Needed: the pivot shaft on which a robot's wrist tips against its forearm. Distances are from the middle plane.

- Forearm: two ball bearings, 20 × 32 × 7 mm, from 14 to 21 mm on each side, pressed into the forearm.
- Wrist: a side plate on each side, inner faces at 22 mm, each with a 17 mm socket 5 mm deep.
- Far side: a 1 mm shim of 17 mm bore lies between bearing and plate. An M5 screw enters through the plate, and must clamp plate, shim and inner ring together.
- Near side: a wave spring of 17.2 mm bore presses on the inner ring, which must be free to slide.
- Radial load 400 N.
- 100 a year.

The bearings and sockets size this shaft, not the load: 200 N a side on a 7 mm lever gives 1400 / 482 = 3 MPa in a 17 mm journal. I turn it from 42CrMo4, which stands up to a ring sliding on it, and blacken it.

What remains is how it locates. A collar 23.5 mm across sits between the bearings. On the far side it touches the inner ring. On the near side it stops 0.5 mm short, so the spring can push that ring and take up the play.

The 20 mm seats end 0.5 mm inside the rings' outer faces, so the screw clamps the ring and not the shaft's shoulder. The 17 mm ends stop 0.5 mm short of the socket floors, so the shaft never holds the side plates apart. Only the far end is tapped, M5 and 11 mm deep.

The part in build123d (millimetres):

```python
"""Wrist shaft. A screw clamps it and the far inner ring to the far side plate; the near inner ring slides, under a wave spring."""

import math
from build123d import *

SLIP = 0.02
LEAD = -0.5
PITCH = {3: 0.5, 4: 0.7, 5: 0.8, 6: 1, 8: 1.25}
TIP_HALF = 21
FORK_BEARING = (20, 32, 7, 24.2)
SHAFT_D = 20
SPACER_D = 23.5
WRIST_IN = 22
WRIST_JOURNAL = 17
WRIST_SOCKET = 5


class Profile(BaseSketchObject):
    """A closed outline through corners (x, y), (x, y, radius) or (x, y, -chamfer)."""

    def __init__(self, *corners, mode=Mode.ADD):
        super().__init__(Profile.face(corners), mode=mode)

    @staticmethod
    def face(corners):
        points, turns = [Vector(c[:2]) for c in corners], []
        for k, (p, corner) in enumerate(zip(points, corners)):
            back, on = (points[k - 1] - p).normalized(), (points[(k + 1) % len(points)] - p).normalized()
            size, half = (*corner, 0)[2], math.radians(back.get_angle(on)) / 2
            run = size / math.tan(half) if size > 0 else -size
            turns.append((p + back * run, size > 0 and p + (back + on).normalized() * (size / math.sin(half) - size), p + on * run))
        edges = []
        for (start, middle, end), (after, _, _) in zip(turns, turns[1:] + turns[:1]):
            if (end - start).length > 1e-6:
                edges.append(Edge.make_three_point_arc(start, middle, end) if middle else Edge.make_line(start, end))
            if (after - end).length > 1e-6:
                edges.append(Edge.make_line(end, after))
        face = Face(Wire(edges))
        return face if face.normal_at().Z > 0 else -face


class Bore(BasePartObject):
    """A hole down from the work face, in steps of (diameter, depth reached), with a lead-in chamfer or the point of its drill."""

    def __init__(self, *steps, lead=0, point=False, above=0, mode=Mode.SUBTRACT):
        corners, top = [(0, above)], above
        for d, depth in steps:
            corners += [(d / 2, top), (d / 2, -depth)]
            top = -depth
        if lead:
            corners[1:2] = [(steps[0][0] / 2 - lead, 0), (steps[0][0] / 2, lead)]
        corners.append((0, top - point * steps[-1][0] / 2 / math.tan(math.radians(59))))
        super().__init__(Solid.revolve(Profile.face(corners).rotate(Axis.X, 90), 360, Axis.Z), mode=mode)


class Tapped(Bore):
    """A blind thread, drilled two pitches deeper."""

    def __init__(self, d, depth):
        super().__init__((d, depth), (d - PITCH[d], depth + 2 * PITCH[d]), point=True)


def top(z, points):
    """Places on a face that looks up."""
    return [Pos(*p, z) for p in points]


def under(z, points):
    """Places on a face that looks down."""
    return [Pos(*p, z) * Rot(180, 0, 0) for p in points]


ORIGIN = [(0, 0)]


def on(body, frames, places=(Pos(),)):
    """Copies on a body (or on one body for each frame): every place in every frame."""
    frames = frames if isinstance(frames, list) else [frames]
    bodies = body if isinstance(body, list) else [body] * len(frames)
    return [(b, frame * place) for b, frame in zip(bodies, frames) for place in places]


r, seat, journal, end = (SHAFT_D - SLIP) / 2, TIP_HALF - FORK_BEARING[2], (WRIST_JOURNAL - SLIP) / 2, WRIST_IN + WRIST_SOCKET - 0.5
half = [(r, TIP_HALF - 0.5, LEAD), (journal, TIP_HALF - 0.5), (journal, end, LEAD), (0, end)]
with BuildPart() as shaft:
    with BuildSketch(Plane.XZ):
        Profile((r, -seat), (SPACER_D / 2, -seat), (SPACER_D / 2, seat - 0.5), (r, seat - 0.5), *half, *[(x, -z, *edge) for x, z, *edge in reversed(half)])
    revolve(axis=Axis.Z)
    with Locations(under(-end, ORIGIN)):
        Tapped(5, 11)

result = shaft.part
```
